The person who walks with a pallet truck steers it by two handles, one each side of the tiller head. This is one of them. From the head's centre line, y goes outward; z goes up the head, from 55 above the lower end of its shell, in mm.

- Fixing: a steel plate in the head that reaches to y = 38, with M5 screws through it at y = 28, z = 40 and z = 150.
- The head's shell ends at about y = 62.
- Bought rubber grip, 62 long, for 22 tube.
- Bought travel switch that clips on 22 tube at y = 75, z = 150; its 4 mm lead must run to the head unseen.
- A gloved hand has to fit inside.
- A hand may push or pull with 400 N at y = 118.
- Two on each truck, 400 a year.

Grip and switch both ask for 22 tube, and a lead has to run inside, so the handle is a bent tube: S235, with a 2.5 wall and a bore of 17.

The screws are 110 apart, so two straight legs and a half circle of 55 radius close the loop in one bend, at two and a half times the tube's diameter. The legs are straight to y = 150. That leaves room for the switch and, outside it, the 62 grip. The opening is 88 high and about 130 wide beyond the shell, enough for a glove.

If one leg took all of the 400 N, the moment at its screw would be 400 x 90 = 36 N m. The tube is weakest there, as the hole goes through both walls, and sees about 79 MPa.

Those holes are tapped M5 in both walls, so no nuts are needed. A 4.5 hole under the switch lets its lead in.

The part in build123d (millimetres):

```python
"""Tiller loop."""

from build123d import *

SIDES = (-1, 1)
LOOP_Z = (40, 150)
LOOP_D = 22
LOOP_R = 55
LOOP_Y = (18, 150)
PADDLE_Y = 75
KEYPAD_SCREWS = [(s * 28, z) for s in SIDES for z in LOOP_Z]
CUT, FAR = Mode.SUBTRACT, 3000
XY = Plane.XY
YZ = Plane.YZ


def rod(d, a, b, at=((0, 0),), on=XY, mode=Mode.ADD):
    with Locations(*[on.location * Pos(u, v, (a + b) / 2) for u, v in at]):
        Cylinder(d / 2, abs(b - a), mode=mode)


def drill(d, at=((0, 0),), a=-FAR, b=FAR, on=XY):
    rod(d, a, b, at, on, CUT)


with BuildPart() as loop:
    with BuildLine(YZ) as path:
        Line((LOOP_Y[0], LOOP_Z[0]), (LOOP_Y[1], LOOP_Z[0]))
        ThreePointArc((LOOP_Y[1], LOOP_Z[0]), (LOOP_Y[1] + LOOP_R, sum(LOOP_Z) / 2), (LOOP_Y[1], LOOP_Z[1]))
        Line((LOOP_Y[1], LOOP_Z[1]), (LOOP_Y[0], LOOP_Z[1]))
    with BuildSketch(Plane((0, LOOP_Y[0], LOOP_Z[0]), z_dir=(0, 1, 0))):
        Circle(LOOP_D / 2)
        Circle(LOOP_D / 2 - 2.5, mode=CUT)
    sweep(path=path.wire())
    drill(5, [p for p in KEYPAD_SCREWS if p[0] > 0], on=YZ)
    drill(4.5, [(PADDLE_Y, LOOP_Z[1])], on=YZ)  # lead of the paddle

result = loop.part
```
